A machine's floor cabinet has a welded top frame, 810 × 530 mm outside. This member closes one 530 mm end.
- The two 810 mm side members are 50 mm square and end in 45° mitres. Top faces must be level.
- A 50 mm square post is welded under each corner, flush with the outside.
- A 12 mm top plate lies on the frame. Over this member it has two 9 mm holes for M8 screws, 145 mm either side of the middle and 25 mm in from the outer face.
- The screws go in from above; nobody can reach underneath once the cabinet is closed.
- When the arm on the plate hits its end buffers, each screw sees about 500 N sideways.
- Indoor forge air, with scale and oil mist.
- 120 a year.

The screws can only be reached from above, so the member itself has to carry the threads. That settles the wall. I use 50 × 50 mm S235 tube with an 8 mm wall: an M8 thread gets 6.4 turns in it. A 3 mm wall would give 2.4 turns and call for welded-in nuts.

The tube is sawn at 45° at both ends, 530 mm long on the outside and 430 mm on the inside, so it meets the side members in closed mitres that are easy to weld. Two M8 holes are drilled and tapped through the top wall, 145 mm either side of the middle. They lie on the tube's centre line, in the flat between its 10 mm corner radii. The 500 N at each screw is small for M8. Sawing, drilling and tapping need no fixtures beyond a stop.

CAD program (OpenSCAD, mm):

```openscad
// Top end rail.

$fn = 96;

FRAME_W = 530;
TUBE = 50;
TOP_WALL = 8;
DECK_END_Y = 145;
eps = 0.1;

// A thread down from the origin.
module tapped(d, depth) {
    translate([0, 0, -depth - eps])
        cylinder(d = d, h = depth + 2 * eps);
}

module rounded_square(size, radius) {
    offset(r = radius)
        square(size - 2 * radius, center = true);
}

// Frame tube along x, mitred, longest on its -y side.
module square_tube(length, wall) {
    side = TUBE / 2 + eps;
    long_end = length / 2 + eps;
    short_end = length / 2 - TUBE - eps;

    intersection() {
        rotate([90, 0, 90])
            linear_extrude(height = length + 4 * eps, center = true)
                difference() {
                    rounded_square(TUBE, wall + 2);
                    rounded_square(TUBE - 2 * wall, 2);
                }
        linear_extrude(height = 2 * TUBE, center = true)
            polygon([
                [-long_end, -side],
                [long_end, -side],
                [short_end, side],
                [-short_end, side]
            ]);
    }
}

module deck_tube(length, holes) {
    difference() {
        square_tube(length, TOP_WALL);
        for (x = holes)
            translate([x, 0, TUBE / 2])
                tapped(8, TOP_WALL);
    }
}

deck_tube(FRAME_W, [-DECK_END_Y, DECK_END_Y]);
```
